The cylinder in a pick-up head, in which a ring-shaped air piston moves 12 mm to work the gripping hooks. 100 a year.

Datum: the head's axis and underside.
- Seat below at z = 25, flange above at z = 62; both are held by six M5 on a 108 circle, first at 0°.
- Piston: 96 mm, with an 80 mm neck that leaves downward and must be sealed by a 3 mm cord. At the end of its stroke its shoulder, 88 mm across, stops at z = 36; the full 96 mm begins 4 mm higher.
- Air at 3.4 bar: 750 N up, 1,600 N down.
- The upper joint is sealed by an O-ring, 97 x 1.5.
- Air for the upward stroke comes through an M5 elbow with a 9 mm sealing ring, at 90°.
- Two M5 magnetic switches, at +30° (z = 50.5) and -30° (z = 38.5), must sense the piston's magnet without an air leak. It is a ring 94 mm across and 3 mm high, round the 88 mm shoulder and up against the full 96 mm.
- The arm's end stands 78 mm from the axis.

Piston bore, neck bore and seal seats all have to be concentric, so I turn them together in 6061. The part fills the given 37 mm of height.

Below, a lip closes in from 96 to 80.1 mm. Its top at z = 36 is the piston's stop, and its bore holds the neck's O-ring in a groove 3.8 wide. On top, a step 1.2 deep squeezes the 1.5 mm cord by a fifth.

The outside is 120 mm, because the screw circle needs it: M5 threads on 108 keep 3.5 mm of metal to the piston's bore and to the outside. It also stays well clear of the arm. The threads are 12 deep from each face and don't meet.

Port and switches sit between the screws. The air passage enters at z = 38, just above the lip. At the bottom of the stroke it still opens into the room round the piston's 88 mm shoulder. The magnet there leaves a gap of 1 mm to the bore, which gives the 2.5 mm passage a way out of 7.9 mm² for its own 4.9 mm², so the air can lift the piston. A flat spot face seats the elbow's ring. The switch holes are blind and leave 4 mm of wall; aluminium lets the magnet's field through.

The part in build123d (millimetres):

```python
"""Hook barrel."""

from functools import cache
from math import cos, radians, sin
from build123d import *

UP, DOWN, LEFT, RIGHT, FRONT, BACK = (0, 0, 1), (0, 0, -1), (-1, 0, 0), (1, 0, 0), (0, -1, 0), (0, 1, 0)


def circle_of(count, radius, z, first=0):
    return [(radius * cos(radians(first + 360 * k / count)), radius * sin(radians(first + 360 * k / count)), z) for k in range(count)]


PITCH = {3: 0.5, 4: 0.7, 5: 0.8, 6: 1, 8: 1.25, 10: 1.5, 12: 1.75}
GROOVE_W = 3.8
GROOVE_H = 2.45
LEAD_IN = 0.5
BAND_H = 25
HOOK_STROKE = 12
PISTON_D = 96
NECK_D = 80
BARREL_D = 120
BARREL_TOP = 62
BARREL_SCREW_R = 54
LIP_TOP = 36
NECK_SEAL_Z = 28
FACE_SEAL_H = 1.2
HEAD_PORTS = ((0, BARREL_D / 2, 38), (0, -BARREL_D / 2, 68), (0, 35, 81))  # hooks in, hooks out, plunger
HEAD_SPOT = (10, 0.6)
HOOK_SWITCHES = ((30, 50.5), (-30, 50.5 - HOOK_STROKE))


def section(points, edge=LEAD_IN):
    """Half section of a turned piece from (radius, z) corners. Square outer corners get a lead-in chamfer; a third value sets its size."""
    turn = sum(a[0] * b[1] - b[0] * a[1] for a, b in zip(points, [*points[1:], points[0]]))
    corners = []
    for before, corner, after in zip([points[-1], *points], points, [*points[1:], points[0]]):
        here, size = Vector(corner[:2]), corner[2] if len(corner) > 2 else edge
        back, on = Vector(before[:2]) - here, Vector(after[:2]) - here
        if size and here.X and abs(back.dot(on)) < 1e-6 and on.cross(back).Z * turn > 0 and min(back.length, on.length) > size + 0.35:
            corners += [here + back.normalized() * size, here + on.normalized() * size]
        else:
            corners.append(here)
    return Plane.XZ * Face(Wire.make_polygon(corners))


def groove(radius, root, z_from, z_to):
    return [(radius, z_from, 0), (root, z_from), (root, z_to), (radius, z_to, 0)]


def facing(point, way):
    """A place at the point whose -z runs along the way."""
    return Plane(origin=point, x_dir=BACK if abs(way[0]) > 0.9 else RIGHT, z_dir=-Vector(way)).location


def drill(points, way, steps):
    """Holes from the points along the way; steps are (diameter, depth) corners of the hole's wall."""
    cutter = Solid.revolve(section([(0, 0), *[(d / 2, -depth) for d, depth in steps], (0, -steps[-1][1])], 0), 360, Axis.Z)
    add([facing(p, way) * cutter for p in points], mode=Mode.SUBTRACT)


class Hole(list):
    """The corners of a hole's wall, with its thread (size, pitch) or its H7 fit."""

    def __init__(self, wall, thread=None, fit=False):
        super().__init__(wall)
        self.thread, self.fit = thread, fit


def plain(d, depth):
    return Hole([(d, 0), (d, depth)])


def tapped(size, depth, pitch=None, passage=None, room=2.5):
    """A blind thread with its core hole, which runs on for room pitches, and a passage (diameter, depth) beyond it."""
    pitch = pitch or PITCH[size]
    core, end = round(size - pitch + 0.001, 1), depth + room * pitch
    return Hole([*plain(size, depth), (core, depth), (core, end), *([(passage[0], end), passage] if passage else [])], (size, pitch))


def spot_faced(d, seat, hole):
    """The hole, under a flat seat."""
    return Hole([*plain(d, seat), *[(size, seat + depth) for size, depth in hole]], hole.thread)


def turned_by(points, angle):
    return [tuple(Vector(p).rotate(Axis.Z, angle)) for p in points]


@cache
def make_hook_barrel():
    lip = NECK_D / 2 + 0.05
    with BuildPart() as p:
        revolve(section([(lip, BAND_H, 1), (BARREL_D / 2, BAND_H), (BARREL_D / 2, BARREL_TOP), (50.4, BARREL_TOP, 0), (50.4, BARREL_TOP - FACE_SEAL_H), (PISTON_D / 2, BARREL_TOP - FACE_SEAL_H),
                         (PISTON_D / 2, LIP_TOP), (lip, LIP_TOP, 1), *groove(lip, NECK_D / 2 + GROOVE_H, NECK_SEAL_Z + GROOVE_W, NECK_SEAL_Z)]), Axis.Z)
        drill(circle_of(6, BARREL_SCREW_R, BAND_H), UP, tapped(5, 12))
        drill(circle_of(6, BARREL_SCREW_R, BARREL_TOP), DOWN, tapped(5, 12))
        drill([HEAD_PORTS[0]], FRONT, spot_faced(*HEAD_SPOT, tapped(5, 6, passage=(2.5, 12.5))))
        for angle, z in HOOK_SWITCHES:  # blind: the switches see the piston's magnet through the wall
            drill(turned_by([(BARREL_D / 2, 0, z)], angle), turned_by([LEFT], angle)[0], tapped(5, 6))
    return p.part


def thread(male, d, z_from, z_to, at=((0, 0),), pitch=None):
    return [{"male": male, "d": d, "pitch": pitch or PITCH[d], "from": [p[0], p[1], z_from], "to": [p[0], p[1], z_to]} for p in at]


result = make_hook_barrel()
```
